- Holds a small sealed switch behind a cart's skirt, where a sliding bumper bar works its lever through a window.
- Heights are from the switch's mid-plane, depths from the skirt's inner face.
- Skirt: 1.9 mm steel; two 3.4 mm holes 14 mm apart, 9.7 mm below the mid-plane, with screws from outside. The window, 16 mm wide and 6.4 mm high, is centred on the mid-plane and between the holes. The skirt ends 15.4 mm below.
- Bar: strokes 5 mm, then lands on the skirt's outer face.
- Switch: 5.4 mm thick, lying flat, with two 2.2 mm holes 8.3 mm apart, centred between the skirt's holes. Measured outward from those holes, its 13.3 mm long case ends at 5.3 mm; its lever trips at 9.8 ±0.7 mm and must not be pushed below 6.2 mm.
- The switch must trip well before the bar lands.
- Load: the lever's light force only.
- Dusty, dry, indoors. 1,600 a year.

The depth of the switch's holes is what matters. At 4.8 mm behind the skirt's inner face, the landed bar holds the lever 4.8 + 1.9 = 6.7 mm from them, 0.5 mm short of its limit. Fully out, the bar is at 11.7 mm, so the switch trips after 1.9 ±0.7 mm of the 5 mm stroke. The switch's case stands 5.3 - 4.8 = 0.5 mm into the window, with 0.5 mm free above and below it.

The switch lies square to the skirt, which makes the part an angle. I saw it 24 mm wide from extruded 6063-T6, 3 mm thick, and drill and tap it in a jig. That places the holes from the angle's own faces, with no bend to add its error.

The foot is 12 mm long and ends 0.7 mm above the skirt's edge. Its M3 threads use the full 3 mm, so the screws need no nuts. The leg is 8 mm and has M2 threads for the switch, which lies on its outer face, clear of the foot.

The model, in build123d:

```python
"""Bumper bracket. z = 0 is the skirt's inner face, and z runs inward; y runs down from the leg's outer face, 2.7 mm below the switch's mid-plane."""

from build123d import *

T_CHASSIS = 1.9
SEALED_PITCH = 8.3
SEALED_PRESSED = 6.7  # the lever over the holes at the bumper's stop: it trips at 9.8 +-0.7, and ends at 6.2
BRACKET_W, BRACKET_FOOT, BRACKET_LEG, BRACKET_T, BRACKET_PITCH, BRACKET_HOLE = 24, 12, 8, 3, 14, 7
BRACKET_SEAT = SEALED_PRESSED - T_CHASSIS  # the switch's holes over the sheet
BOTH = (-1, 1)
pitch = SEALED_PITCH

with BuildPart() as bracket:
    with BuildSketch(Plane.YZ):
        Rectangle(BRACKET_FOOT, BRACKET_LEG, align=Align.MIN)
        with Locations((BRACKET_T, BRACKET_T)):
            Rectangle(BRACKET_FOOT, BRACKET_LEG, align=Align.MIN, mode=Mode.SUBTRACT)
    extrude(amount=BRACKET_W / 2, both=True)
    with Locations(*[(s * BRACKET_PITCH / 2, BRACKET_HOLE, BRACKET_T) for s in BOTH]):
        Hole(3 / 2)  # tapped M3
    with Locations(Plane.XZ), Locations(*[(s * pitch / 2, BRACKET_SEAT) for s in BOTH]):
        Hole(2 / 2)  # tapped M2

result = bracket.part
```
